- Main vacuum line of a suction head, and the upper of two members that tie the head's two steel end plates together.
- Datum: the middle of its length. The end plates' inner faces stand 1,400 mm to each side and can close its ends.
- Feeds seventeen cup bars, spread from -1,105 to +1,160 mm and moved now and then. Each has one G1/4 tee above this part, with two 8 mm tubes.
- Supply: two hoses, one at each end, on welded G3/4 sockets of 36 mm diameter at ±1,300 mm, on top.
- Suction 0.6 bar. The panel's weight goes through other bars; this one carries itself and its fittings.
- The head swings on a 1.2 m arm, so each kilogram costs 12 N m at the drive.
- 30 a year.

One tube can be both the tie and the air line, which saves a separate manifold's mass on the arm. It is a sawn S235 box section, 50 x 40 x 4 mm and 2,800 mm long. Steel lets it be welded into the end plates, which also seal it.

Inside it is 42 x 32 mm, about three times the area of each 24 mm supply hole, so the tube isn't the throttle. The wall is 4 mm for the sake of the ports: a G1/4 thread gets three turns in it. Under its own weight it sags about 1.3 mm over the full length, even with its ends free to turn.

The seventeen ports are tapped in the top at an even 150 mm pitch, from -1,200 to +1,200 mm. The bars move anyway, and the flexible tubes make up the difference.

CAD program (build123d, mm):

```python
"""Manifold. The spine's upper chord, which is also the vacuum manifold."""

from build123d import *

SIDES = (1, -1)
CUT = Mode.SUBTRACT
G_QUARTER = 13.16
SPINE_X = 1400
MANIFOLD_W, MANIFOLD_H = 50, 40
PORTS = range(-1200, 1201, 150)
ELBOW_X = 1300


def box_section(w, h, wall):
    with BuildSketch() as sketch:
        RectangleRounded(w, h, 1.5 * wall)
        RectangleRounded(w - 2 * wall, h - 2 * wall, 0.5 * wall, mode=CUT)
    return sketch.sketch


def prism(axis, a, b, sketch, mode=Mode.ADD):
    """Extrudes a sketch from a to b along an axis. The sketch's u and v are the two other axes, in alphabetical order."""
    plane = {"x": Plane.YZ.offset(min(a, b)), "y": Plane.XZ.offset(-max(a, b)), "z": Plane.XY.offset(min(a, b))}[axis]
    extrude(plane * sketch, abs(b - a), dir=plane.z_dir, mode=mode)


def rounds(axis, a, b, d, spots=((0, 0),), mode=Mode.ADD):
    with BuildSketch(mode=Mode.PRIVATE) as circles:
        with Locations(*spots):
            Circle(d / 2)
    prism(axis, a, b, circles.sketch, mode)


def holes(axis, a, b, d, spots=((0, 0),)):
    rounds(axis, a, b, d, spots, CUT)


with BuildPart() as tube:
    prism("x", -SPINE_X, SPINE_X, box_section(MANIFOLD_W, MANIFOLD_H, 4))
    holes("z", 0, MANIFOLD_H / 2, G_QUARTER, [(x, 0) for x in PORTS])
    holes("z", 0, MANIFOLD_H / 2, 24, [(s * ELBOW_X, 0) for s in SIDES])

result = tube.part
```
